This part closes the end of an indoor fibre channel and carries the four hand clamps that hold it there. The channel is 250 mm wide over its walls at the top and 101 mm high, its walls lean in 1.3 degrees, and its lower corners are rounded to 15.5 mm. Its outside tracks are 25.5 mm wide and 12.5 mm high, with 10 mm mouths and 2.5 mm lips: one upright on each wall, 25 mm below the top edge, and two under the floor, 175 mm apart. Each clamp's axis stands square to its track, 11.8 mm behind the channel's end. It has a 6.5 mm shoulder, a 14 mm collar outside and a T bar behind the lips that swings 10.1 mm about the axis. Each pulls up to 410 N, and loosened clamps must stay on. Cords push the part outward with 30 N. It needs flame class V-0, lasting yellow and a mass under 110 g; 20,000 are made a year.

The part must cover the channel's end, reach back to four clamps and stay light. Rigid PVC gives V-0 and colour right through, and injection moulding makes plate and brackets in one shot. At 2.2 mm the plate keeps the part near 92 g; 3 mm would add about 30 g and break the limit.

Four 21 mm tabs turn back into forks 2.5 mm thick. Their slots open to the rear, along the mould's pull. Each slot is 6.8 mm wide, with a 6.3 mm throat that the 6.5 mm shoulder snaps through and can't fall back out of. The throat also undercuts the slot's core by 0.25 mm a side. To do without slides, the mould must carry these four cores forward with the part until the forks are clear of the steel around them, and only then strip the part off, so that the prongs can spread. The first shots must show that the prongs take this undamaged; otherwise four slides must form the slots. On each fork, two pads without draft lie flat on the lips, so that clamping doesn't tilt the plate.

A rim 4 mm high laps the lower walls and floor with 0.5 mm of play. The step that stiffens each bend is only 1 mm high, which leaves the swinging T bar about 0.7 mm.

The part in FreeCAD (millimetres):

```python
"""Cap. Outer face on z = 0, top edge on y = 0."""

from math import radians, sin, sqrt, tan

import FreeCAD as App
import Part
from FreeCAD import Vector

DRAFT, LEAST_DRAFT = 1, 0.5
CHANNEL_W, CHANNEL_H, SIDE_LEAN = 250, 101, 1.3  # over its walls, at the top
TRACK_W, TRACK_H, TRACK_MOUTH = 25.5, 12.5, 10  # four T-slot tracks on its outside, with walls and lips of 2.5
SIDE_DROP, BOTTOM_PITCH = 25, 175  # where the tracks lie
PLAY, FORK_PLAY = 0.5, 0.1  # between cap and channel
LEAD_IN = 1  # on rim and forks
WALL, DEPTH, CORNER_R, TOP_R, EDGE_R = 2.2, 25, 18, 1, 0.5
RIM_T, RIM_H = 2, 4  # section of the rear rim
TAB_W, TAB_L, TAB_R = 21, 20, 3
FORK_T, FORK_TIP_R = 2.5, 1.5
PAD_W, PAD_PITCH = 2, 13  # on each fork's inner face
SLOT_W, SLOT_MOUTH, BOLT_DEPTH = 6.8, 7.4, 14
THROAT_W, BOLT_SLIDE = 6.3, 5  # the stud snaps through the throat, and then stays in its fork
STEP_W, STEP_H, STEP_L = TRACK_MOUTH - 2 * PLAY, 1, 5  # step in each bend, which the T head clears as it turns
ROOT_R, RELIEF_R = 0.8, 0.5  # beside the step the bend's radius is sunk, so that the lips reach the plate
PLATE_W, PLATE_H = CHANNEL_W + 2 * (PLAY + RIM_T), CHANNEL_H + PLAY + RIM_T
SPAN = CHANNEL_W + 2 * (TRACK_H + FORK_PLAY + FORK_T - SIDE_DROP * tan(radians(SIDE_LEAN)))
HEIGHT = CHANNEL_H + TRACK_H + FORK_T
FORK_SLOPE = tan(radians(LEAST_DRAFT))
SHOULDER_D = 6.5
Z_AXIS = Vector(0, 0, 1)
FORKS = [
    App.Placement(Vector(SPAN / 2, -SIDE_DROP, 0), App.Rotation(Z_AXIS, 0)),
    App.Placement(Vector(-SPAN / 2, -SIDE_DROP, 0), App.Rotation(Z_AXIS, 180)),
    App.Placement(Vector(BOTTOM_PITCH / 2, -HEIGHT, 0), App.Rotation(Z_AXIS, -90)),
    App.Placement(Vector(-BOTTOM_PITCH / 2, -HEIGHT, 0), App.Rotation(Z_AXIS, -90)),
]


def rounded_outline(right_half):
    """Symmetric closed wire on the plate's rear face, from the corners (x, y, radius) of its right half."""
    corners = right_half + [(-x, y, r) for x, y, r in reversed(right_half)]
    points = [Vector(x, y, WALL) for x, y, _ in corners]
    bends = []
    for i, (_, _, r) in enumerate(corners):
        corner = points[i]
        back = (points[i - 1] - corner).normalize()
        ahead = (points[(i + 1) % len(points)] - corner).normalize()
        half_angle = back.getAngle(ahead) / 2
        reach = r / tan(half_angle)
        middle = corner + (back + ahead).normalize() * (r / sin(half_angle) - r)
        bends.append((r, corner + back * reach, middle, corner + ahead * reach))
    edges = []
    last = bends[-1][3]
    for r, start, middle, end in bends:
        edges.append(Part.LineSegment(last, start).toShape())
        if r > 0:
            edges.append(Part.Arc(start, middle, end).toShape())
        last = end
    return Part.Wire(edges)


def side_x(y):
    """Where the plate's leaning right side lies at height y."""
    return PLATE_W / 2 + y * tan(radians(SIDE_LEAN))


def channel_outline():
    """The section that the plate covers: leaning sides and round lower corners."""
    return rounded_outline([(side_x(0), 0, CORNER_R), (side_x(-PLATE_H), -PLATE_H, CORNER_R)])


def prism(section, width):
    """Extrude a section of (x, z) points to a width centred on y = 0."""
    points = [Vector(x, -width / 2, z) for x, z in section]
    return Part.Face(Part.makePolygon(points + points[:1])).extrude(Vector(0, width, 0))


def plate():
    """The plate with its four tabs."""
    tab_top, tab_bottom = -SIDE_DROP + TAB_W / 2, -SIDE_DROP - TAB_W / 2
    tab_outer, tab_inner = (BOTTOM_PITCH + TAB_W) / 2, (BOTTOM_PITCH - TAB_W) / 2
    rear = rounded_outline([
        (side_x(0), 0, TOP_R),
        (side_x(tab_top), tab_top, TAB_R),
        (SPAN / 2, tab_top, 0),
        (SPAN / 2, tab_bottom, 0),
        (side_x(tab_bottom), tab_bottom, TAB_R),
        (side_x(-PLATE_H), -PLATE_H, CORNER_R),
        (tab_outer, -PLATE_H, TAB_R),
        (tab_outer, -HEIGHT, 0),
        (tab_inner, -HEIGHT, 0),
        (tab_inner, -PLATE_H, TAB_R),
    ])
    front = rear.makeOffset2D(-WALL * tan(radians(DRAFT))).translated(Vector(0, 0, -WALL))
    body = Part.makeLoft([rear, front], True)
    front_face = min(body.Faces, key=lambda face: face.CenterOfMass.z)
    return body.makeFillet(EDGE_R, front_face.Edges)


def fork():
    """One slotted fork and the step in its bend, standing on the plate's rear face."""
    seat = BOLT_DEPTH + (SLOT_W - SHOULDER_D) / 2
    throat = BOLT_DEPTH + BOLT_SLIDE + sqrt(SHOULDER_D ** 2 - THROAT_W ** 2) / 2
    land = DEPTH - 2 * LEAD_IN
    flank = [(SLOT_W / 2, seat), (SLOT_W / 2, throat - LEAD_IN), (THROAT_W / 2, throat), (SLOT_MOUTH / 2, DEPTH)]
    prong = [*flank, (TAB_W / 2 - FORK_SLOPE * (DEPTH - WALL), DEPTH), (TAB_W / 2, WALL)]
    points = [Vector(0, y, z) for y, z in prong + [(-y, z) for y, z in reversed(prong)]]
    slot_end = Part.Arc(points[-1], Vector(0, 0, seat - SLOT_W / 2), points[0]).toShape()
    outline = Part.Wire(Part.makePolygon(points).Edges + [slot_end])
    prongs = Part.Face(outline).extrude(Vector(-FORK_T, 0, 0))
    tips = [e for e in prongs.Edges if e.BoundBox.ZMin > DEPTH - 0.01 and e.BoundBox.XLength > FORK_T / 2]
    prongs = prongs.makeFillet(FORK_TIP_R, tips)
    # Draft on both faces, and a lead-in at the tips
    section = prism(
        [(-FORK_T, WALL), (0, WALL), (-FORK_SLOPE * (DEPTH - WALL), DEPTH), (LEAD_IN - FORK_T, DEPTH),
         (-FORK_T + FORK_SLOPE * (land - WALL), land)],
        2 * TAB_W)
    # Two pads without draft lie flat on the track's lips, so that clamping doesn't tilt the plate
    pad = prism(
        [(-FORK_T, WALL), (LEAD_IN - FORK_T, WALL), (LEAD_IN - FORK_T, DEPTH), (-FORK_T, land)],
        PAD_W)
    pads = [pad.translated(Vector(0, y, 0)) for y in (-PAD_PITCH / 2, PAD_PITCH / 2)]
    # The step enters the track's mouth, and runs out at the channel's wall
    step = prism(
        [(FORK_T / 2, -RELIEF_R), (FORK_T / 2, STEP_H), (-STEP_L, STEP_H), (PLAY - TRACK_H, 0),
         (PLAY - TRACK_H, -RELIEF_R)],
        STEP_W).translated(Vector(-FORK_T, 0, WALL))
    shape = prongs.common(section).multiFuse([*pads, step]).removeSplitter()
    root = Vector(-FORK_T, 0, WALL + STEP_H)
    root_edge = min(shape.Edges, key=lambda edge: edge.CenterOfMass.distanceToPoint(root))
    return shape.makeFillet(ROOT_R, [root_edge])


def gap(width, length):
    """A block along y that opens a drafted gap in the rim."""
    top = width / 2 + RIM_H * tan(radians(DRAFT))
    return prism([(-width / 2, WALL), (width / 2, WALL), (top, WALL + RIM_H), (-top, WALL + RIM_H)], length)


# Rim that laps the channel's walls and floor, broken at the tracks
# (its upper corners are cut away, so their radius is free)
rim_outline = channel_outline()
rim_draft = RIM_H * tan(radians(DRAFT))
rise = Vector(0, 0, RIM_H)
rim = Part.makeLoft([rim_outline, rim_outline.makeOffset2D(-rim_draft).translated(rise)], True)
hollow = Part.makeLoft(
    [rim_outline.makeOffset2D(-RIM_T), rim_outline.makeOffset2D(rim_draft - RIM_T).translated(rise)], True)
rim = rim.cut(hollow)
rim_top = max(rim.Faces, key=lambda face: face.CenterOfMass.z)
inner_wire = min(rim_top.Wires, key=lambda wire: wire.BoundBox.XLength)
rim = rim.makeChamfer(LEAD_IN, inner_wire.Edges)
rim = rim.cut(gap(2 * SIDE_DROP + TRACK_W + 2 * PLAY, SPAN).rotated(Vector(0, 0, 0), Z_AXIS, 90))
for x in (-BOTTOM_PITCH / 2, BOTTOM_PITCH / 2):
    rim = rim.cut(gap(TRACK_W + 2 * PLAY, TAB_L).translated(Vector(x, TAB_L / 2 - HEIGHT, 0)))

# Plate, and a fork on each tab with the relief in its bend
cap = plate().fuse(rim)
one_fork = fork()
relief = Part.makeCylinder(RELIEF_R, TAB_W, Vector(-FORK_T - RELIEF_R, -TAB_W / 2, WALL), Vector(0, 1, 0))
for place in FORKS:
    cap = cap.cut(relief.transformed(place.toMatrix()))
    cap = cap.fuse(one_fork.transformed(place.toMatrix()))

result = cap.removeSplitter()
Part.show(result)
```
